Between the round back of an underwater vehicle and its antenna mast, a spacer is needed that also houses a cable plug and a water switch. Datum: the top of the plate on the back, under the mast's centre; y runs aft, z up.

- Below: a 4 mm plate, bent round the back's radius of 137.5 mm. Its upper face is a cylinder of 141.5 mm radius along y, and it holds the heads of the screws.
- Above: the mast's flat underside at z 24.5, with an opening 25 x 104 mm.
- Four M4 screws pass through from below, radial to the cylinder, 7° to each side of the top, at y ±20.
- A plug 19 mm across rises through the full height at y 32.
- The switch has a stem 5.9 mm across and 7 mm long, and an 11 mm head. It faces forward into open water, on the centreline at z 7.5.
- The inside must flood on diving and empty on surfacing.
- Drag of up to 20 N from any side acts 150 mm above the datum.
- Sea water to 300 m; 30 a year.

This is a hollow block with a curved underside, slanting screw holes and side openings, and only 30 are wanted. Sintered PA12 gives all that in one piece without a mould, and paint protects it from the sun.

The body is a slot shape, 124 x 38 mm, round a cavity of 108 x 25 mm. That leaves 3 mm on each side of the plug and walls of at least 6.5 mm, except beside the screw holes, which come within 2.5 mm of the cavity at their lower ends and within 3.4 mm of the outside at their upper ends. The screws lean outward to 20 mm from the centreline, which is beyond the 38 mm body, so the middle widens to 52 mm over a length of 78 mm. Drag makes 3 N m, about 43 N on each of two screws.

The forward end wall is 8 mm thick and has a 6.5 mm hole for the switch's stem. A sintered hole can come out 0.3 mm too small, so one of 6 mm could end up 0.2 mm smaller than the stem. At 6.5 mm even the smallest leaves 0.3 mm for paint and glue, and needs no reaming. The switch is glued in, and its head covers the gap. Four 6 mm holes near the ends let water in. Two notches 8 mm wide at the lowest edges let it out again.

The model, in FreeCAD:

```python
"""Mast foot."""

import math
import FreeCAD as App
import Part
from FreeCAD import Vector

HULL_R = 137.5
LENGTH = 1660
CLEAR = {3: 3.4, 4: 4.5, 5: 5.5, 6: 6.6, 8: 9}
MAST_PLATE_T = 4
MAST_BOLTS = [(a, y) for a in (-7, 7) for y in (-20, 20)]
MAST_Z = (HULL_R + MAST_PLATE_T, 166, 196, 309, 357)  # heights from the cylinder's axis: the foot's underside, the mast's underside, and three levels further up the mast


def radial(angle):
    """On a body that lies along y, the direction that points outward."""
    a = math.radians(angle)
    return Vector(math.sin(a), 0, math.cos(a))


def spoke(angle):
    """On a body that stands along z, the direction that points outward."""
    a = math.radians(angle)
    return Vector(math.cos(a), math.sin(a), 0)


def rod(d, start, end, origin, direction):
    """A cylinder between two distances from the origin."""
    return Part.makeCylinder(d / 2, end - start, origin + direction * start, direction)


def block(x, y, z):
    """A box between two values on each axis."""
    return Part.makeBox(x[1] - x[0], y[1] - y[0], z[1] - z[0], Vector(x[0], y[0], z[0]))


def both(half):
    return (-half, half)


def slot(length, width, z):
    """A slot along y, between two heights."""
    r = width / 2
    c = length / 2 - r
    a, b = Vector(r, -c, z[0]), Vector(r, c, z[0])
    d, e = Vector(-r, c, z[0]), Vector(-r, -c, z[0])
    wire = Part.Wire([
        Part.LineSegment(a, b).toShape(),
        Part.Arc(b, Vector(0, length / 2, z[0]), d).toShape(),
        Part.LineSegment(d, e).toShape(),
        Part.Arc(e, Vector(0, -length / 2, z[0]), a).toShape(),
    ])
    return Part.Face(wire).extrude(Vector(0, 0, z[1] - z[0]))


FLOOD_Z = 157
WATER_SWITCH_Z = 149


def make_mast_foot():
    high = MAST_Z[1] - MAST_Z[0]
    z = (-3, high)
    plate = block(both(26), both(39), z)
    corners = [e for e in plate.Edges if e.BoundBox.ZLength > 1 and e.BoundBox.XLength < 1 and e.BoundBox.YLength < 1]
    plate = plate.makeFillet(3, corners)
    foot = plate.fuse(slot(124, 38, z)).removeSplitter()
    foot = foot.cut(slot(108, 25, z))
    foot = foot.cut(core(MAST_Z[0]).translated(Vector(0, -70, -MAST_Z[0])))

    for a, y in MAST_BOLTS:
        foot = foot.cut(rod(CLEAR[4], HULL_R, HULL_R + 40, Vector(0, y, -MAST_Z[0]), radial(a)))
    for sy in (-1, 1):
        for a in both(50):
            foot = foot.cut(rod(6, 10, 20, Vector(0, sy * 43, FLOOD_Z - MAST_Z[0]), spoke(sy * 90 + a)))  # flood holes
    foot = foot.cut(rod(6.5, 10, 20, Vector(0, -43, WATER_SWITCH_Z - MAST_Z[0]), spoke(-90)))  # the switch's 5.9 stem, with room for a tight sintered hole, paint and glue
    foot = foot.cut(block(both(30), both(4), (-3, 0.5)))  # drains
    return foot.removeSplitter()


def core(r):
    """A cylinder of radius r along y, from y = 0; it cuts the curved underside."""
    return Part.makeCylinder(r, LENGTH, Vector(0, 0, 0), Vector(0, 1, 0))


result = make_mast_foot()
Part.show(result)
```
